To adjust itself, the balance lays a 21 g spool on two lever arms and later lifts it off. Design the lifter. All places are from the middle of its 4 mm hinge pin.

- Spool: axis 41 mm behind, held 0.75 mm above the pin. Its grooves lie 15.1 mm left and right, 3 mm thick at the root and 1.6 mm wide, in a 5 mm neck. On the lever arms it lies 0.75 mm below the pin, and the lifter must not touch it.
- Eccentric: 32.5 to 38.5 mm behind, top 17.75 mm below the pin, 3 mm lower after half a turn. It can only push up.
- Lever arms: outer faces 12.3 mm left and right, from 33 mm behind, undersides 10.75 mm below the pin.
- Stand: cheeks 19 mm left and right, with a 3 mm spacer inside each. Between them, in front of the eccentric, stands its motor plate: rear face 30 mm behind, top 20.25 mm below the pin.
- Guard pin over the spool: underside 9.5 mm up.

Avoid magnetic metal near the spool. Dry room air, 4,000 a year.

Two cheeks have to hold the spool outside the lever arms, at equal height. So I bend a U from 1.2 mm stainless steel, with the eccentric under its floor. 304 is almost non-magnetic and needs no coating.

Inside, the U is 29 mm wide and passes the lever arms with 2.2 mm on each side. Outside it measures 31.4 mm; with both spacers that makes 37.4 of the 38 mm in the stand.

Each cheek has a 90 degree vee, which centres the spool from front to rear. The cheek's edge stands in the 1.6 mm groove and holds the spool sideways within 0.2 mm either way.

When the eccentric turns, the vees sink by 3 x 41 / 38.5 = 3.2 mm, but the spool by only 1.5 mm. That leaves over 1 mm between vee and groove root, more than the groove is deep, so the spool is free in every direction.

The floor is 17 mm long, flat, and lies on the eccentric by weight alone; no spring is needed.

As the floor sinks, its front edge swings 1.4 mm forward, toward the motor plate. If it started 31.5 mm behind the pin, it would end only 0.15 mm above and 0.04 mm behind the plate's top edge. Bent sheet can't hold that, so the two could touch. So the floor starts 32.5 mm behind the pin, flush with the front of the eccentric, and stays 1 mm behind the plate.

CAD program (build123d, mm):

```python
"""Weight lifter, raised. Y runs to the rear and Z up; the middle of the hinge pin is at (0, -47, 62.75)."""

from math import sqrt
from build123d import *

CUT = Mode.SUBTRACT
pivot_z = 62
sheet_t = 1.21
weight_y, weight_drop = -6, 1.5
weight_z = pivot_z + weight_drop  # raised; on the lever arms it lies level with the lever's pivot, so that tilt doesn't change its arm
groove_d = 3
lifter_x, lifter_z, hinge_y = 14.5, 45, -47
hinge_z = weight_z - weight_drop / 2  # level with the middle of the stroke, so that the weight lands in the middle of the lever arms' own vees
stand_x = 19
cam_y = -14.5  # front of the eccentric; the floor starts here, so that it clears the motor plate as it sinks
pin_d = 4
pin_land = 5


def outline(corners):
    """A sketch through corners (u, v) or (u, v, radius)."""
    with BuildSketch() as sketch:
        Polygon(*[c[:2] for c in corners], align=None)
        for u, v, r in (c for c in corners if len(c) > 2):
            fillet(sketch.vertices().sort_by_distance((u, v, 0))[0], r)
    return sketch.sketch


def discs(spots, d):
    with BuildSketch() as sketch:
        with Locations(*spots):
            Circle(d / 2)
    return sketch.sketch


def prism(sketch, start, end, taper=0, mode=Mode.ADD, plane=Plane.XY):
    """Extrudes a sketch from one level of a plane to another, narrowing by the taper."""
    solids = [Solid.extrude(face, (0, 0, abs(end - start))) for face in sketch.faces()]
    if taper:
        solids = [s.draft([f for f in s.faces() if abs(f.normal_at().Z) < 0.5], Plane.XY, taper) for s in solids]
    solids = [plane.offset(start) * (s if end > start else s.mirror(Plane.XY)) for s in solids]
    return solids[0] if mode == Mode.PRIVATE else add(solids, mode=mode)


def across(corners, half=150, mode=Mode.ADD):
    """Extrudes a side view (y, z) across the balance."""
    return prism(outline(corners), -half, half, mode=mode, plane=Plane.YZ)


def along(sketch, y0, y1, taper=0, mode=Mode.ADD):
    """Extrudes a front view (x, z) from y0 to y1."""
    return prism(sketch, -y0, -y1, taper, mode, Plane.XZ)


def folded(inside, t):
    """The section of a sheet bent at a radius of its thickness; it lies to the right of a square path."""
    points = [Vector(p) for p in inside]
    ways = [(b - a).normalized() for a, b in zip(points, points[1:])]
    rights = [Vector(w.Y, -w.X) * t for w in ways]
    near, far = [inside[0]], [tuple(points[0] + rights[0])[:2]]
    for k, point in enumerate(points[1:-1]):
        left_turn = ways[k].cross(ways[k + 1]).Z > 0
        near.append((point.X, point.Y, t if left_turn else 2 * t))
        far.append((*tuple(point + rights[k] + rights[k + 1])[:2], 2 * t if left_turn else t))
    return outline(near + [inside[-1], tuple(points[-1] + rights[-1])[:2]] + far[::-1])


vee, top = weight_z - groove_d / sqrt(2), weight_z + 3.5
front, rear = hinge_y - pin_land, weight_y + 8.5
with BuildPart() as lifter:
    along(folded([(-lifter_x, top), (-lifter_x, lifter_z + sheet_t), (lifter_x, lifter_z + sheet_t), (lifter_x, top)], sheet_t), front, rear)
    across([(front, hinge_z - pin_land, 3), (cam_y, lifter_z + 4.5, 0.6), (cam_y, lifter_z - 1), (rear, lifter_z - 1), (rear, top, 1),
            (weight_y + top - vee, top), (weight_y, vee, 0.6), (weight_y - top + vee, top), (front, hinge_z + pin_land, 3)], mode=Mode.INTERSECT)
    prism(discs([(hinge_y, hinge_z)], pin_d + 0.2), -stand_x, stand_x, mode=CUT, plane=Plane.YZ)

result = lifter.part
```
